Bearing shell for the ball joints of a picking robot's rods. It runs dry over food, millions of swings, without play. Origin: ball centre; z points away from the stud, x along the rod.
- Ball: polished steel, 18 across, on a 5.5 neck with a fillet of 1. Its top is flat at z = 7.5, with a 3 mm peg to 10.2.
- A shoe, 5 x 5 x 2.5, turns on some of the pegs. It may slide along x only.
- Outside: a fixed cone, 21 across at z = −1.6, widening upward at 12° to its axis.
- A spring, 20.6 to 23.6 across, pushes toward the stud with 55 N from z = 3.4.
- Above: a pocket 19 (x) by 16.2 up to z = 9.4, corners of 5, then 13.8 across to 10.7.
- The rod swings 45° each way. Load: about 500 N.
- It must go on and off the ball by hand.
- 4,800 a year.

Dry running over food points to acetal. The shell wraps the ball on both sides of its equator, but that undercut is only 9 − √(9² − 1.6²) = 0.14 deep, and the slit shell would spring off a mould's core as it does off the ball. It is turned from rod and then milled because that needs no mould, and holds the slot's 0.1 of play on the shoe without draft. At 4,800 a year a mould may still come cheaper, so one should be priced before the first order.

Its outside matches the 12° cone. A 2 mm slit lets it close: the spring's 55 N becomes up to 55 / tan 12° = 260 N of squeeze, less friction, and wear is taken up as it slides down. The same slit lets it spring over the ball by hand.

It reaches 1.6 past the equator. Seen from the centre that edge lies 80° from the stud's side; the neck and its fillet take 22°, which leaves 58° of swing.

A 5.1 slot along x guides the shoe, and two flats 16 apart key the shell in its pocket. The plain band below the slot is 3.6 high, and alone would bear 500 / (18 × 3.6) = 8 MPa when the rod pulls. When it pushes, the ball bears on the side with the slit, at 500 / (16 × 3.6) = 9 MPa.

The part in CadQuery (millimetres):

```python
"""Liner. A slit cup that springs on and off the ball by hand. The wave spring on its shoulder drives it into the fixed cone, which closes it
on the ball: the joint has no play, and takes up 0.25 of wear. Two flats key it in its pocket, with the shoe's slot along the rod;
the slot's narrow walls wear in as the cup closes."""

import math
import cadquery as cq

BALL_D = 18
SHOE_SLOT = 5.1
SHOE_SLOT_Z = 2
LINER_WRAP, LINER_SHOULDER, LINER_MOUTH_D, LINER_CONE, SLIT_W = 1.6, 3.4, 21, 12, 2  # its mouth and its shoulder, from the ball's centre
LINER_STEPS, LINER_FLATS, LINER_HOLE = [(19.2, 9), (13, 10.3)], (16, 6), (10, 8.7)  # each across, and its z
RING_D = 27
HEAD_H = 15


def barrel(d, z0, z1):
    """A cylinder from z0 to z1."""
    return cq.Workplane("XY", origin=(0, 0, z0)).circle(d / 2).extrude(z1 - z0)


def liner_cone(z):
    """The liner's outside, which matches the fixed cone, at the height z, as (r, z)."""
    return LINER_MOUTH_D / 2 + (z + LINER_WRAP) * math.tan(math.radians(LINER_CONE)), z


liner = (
    cq.Workplane("XZ")
    .polyline([(0, -LINER_WRAP), liner_cone(-LINER_WRAP), liner_cone(LINER_SHOULDER), (0, LINER_SHOULDER)])
    .close()
    .revolve(360, (0, 0, 0), (0, 1, 0))
)
for d, z in LINER_STEPS:
    liner = liner.union(barrel(d, LINER_SHOULDER, z))
liner = liner.cut(cq.Workplane("XY").sphere(BALL_D / 2))
liner = liner.cut(barrel(LINER_HOLE[0], 0, LINER_HOLE[1]))
liner = liner.union(barrel(LINER_HOLE[0], LINER_HOLE[1], LINER_STEPS[-1][1]))  # a roof over the ball's flat top; the slot leaves a lip of it on each side of the shoe

slot = cq.Workplane("XY", origin=(0, 0, SHOE_SLOT_Z)).rect(RING_D, SHOE_SLOT).extrude(HEAD_H - SHOE_SLOT_Z)
flats = (
    cq.Workplane("XY", origin=(0, 0, LINER_FLATS[1]))
    .pushPoints([(0, side * (LINER_FLATS[0] + RING_D) / 2) for side in (-1, 1)])
    .rect(2 * RING_D, RING_D)
    .extrude(HEAD_H - LINER_FLATS[1])
)
slit = cq.Workplane("XY", origin=(0, 0, -LINER_WRAP)).box(RING_D, SLIT_W, HEAD_H + LINER_WRAP, centered=(False, True, False))

result = liner.cut(slot).cut(flats).cut(slit)
```
